Please design the rear support of the charging plate. It stands on the flat outer face of a steel mast rail, our datum, and reaches out toward the truck's flank.

The plate's M6 screw comes straight in, square to the rail. A steel sleeve round it bears on your part 38 mm out from the rail, and the screw's end reaches 6.2 mm further in. You can't get at the screw from behind, because the rail is there.

Two live cable lugs sit 46 mm in front of the screw's axis, 24 mm above and below it. Keep at least 15 mm away from them. The docking charger pushes with up to 200 N along the screw. We build 400 trucks a year, with one of these on each.

The load is tiny for steel: 200 N on a 30 x 19 mm section is 0.4 MPa. What sizes this post is the thread in its end and a sound weld at its foot.

It is a block cut by laser from 19.05 mm S235 plate, 30 mm wide and 38 mm long, so that its end is the sleeve's seat. An M6 hole in a 19 mm edge keeps 6.5 mm of metal on each side. The thread is blind and 10 mm deep, against the 6.2 mm that the screw uses. The 30 mm foot is welded to the rail. The block's front edge lies 15 mm from the screw's axis, well clear of the live lugs.

CAD program (build123d, mm):

```python
"""Charge post. Takes the charging plate's rear screw."""

import math
from build123d import *

T19 = 19.05
PITCH = {3: 0.5, 4: 0.7, 5: 0.8, 6: 1, 8: 1.25, 10: 1.5, 12: 1.75}
BODY_HALF = 404
OUTER_X = 358
CHARGE_SEAT = 8
CUT = Mode.SUBTRACT
REAR = (0, 1, 0)
ACROSS = Plane.XZ.location


def tan(degrees):
    return math.tan(math.radians(degrees))


def at(point, axis):
    """A place whose z points along axis."""
    return Plane(origin=point, z_dir=axis).location


def both_halves(right):
    """The corners of a symmetric outline from those of its right half."""
    return list(right) + [(-p[0], *p[1:]) for p in reversed(right) if p[0]]


def outline(corners):
    """A face through corners (x, y), or (x, y, radius) where one is rounded."""
    with BuildSketch() as face:
        Polygon(*[c[:2] for c in corners], align=None)
        for x, y, radius in (c for c in corners if len(c) == 3):
            fillet(face.vertices().sort_by_distance((x, y, 0))[0], radius)
    return face.sketch


def spin(profile, place=Location(), mode=Mode.ADD):
    """Revolves corners (radius, height) about the z of place."""
    revolve(place * ACROSS * outline(profile), Axis.Z.located(place), mode=mode)


def tap_blind(places, size, depth):
    """Blind threads with their core holes, three pitches deeper."""
    core, floor = round(size - PITCH[size], 1) / 2, depth + 3 * PITCH[size]
    for place in places:
        spin([(0, 0), (size / 2, 0), (size / 2, -depth), (core, -depth), (core, -floor), (0, -floor - core / tan(59))], place, CUT)


def square(w, length):
    """The corners of a rectangle that stands on the x axis."""
    return both_halves([(w / 2, 0), (w / 2, length)])


reach = BODY_HALF - CHARGE_SEAT - OUTER_X
with BuildPart() as post:
    extrude(outline(square(30, reach)), T19 / 2, both=True)
    tap_blind([at((0, reach, 0), REAR)], 6, 10)

result = post.part
```
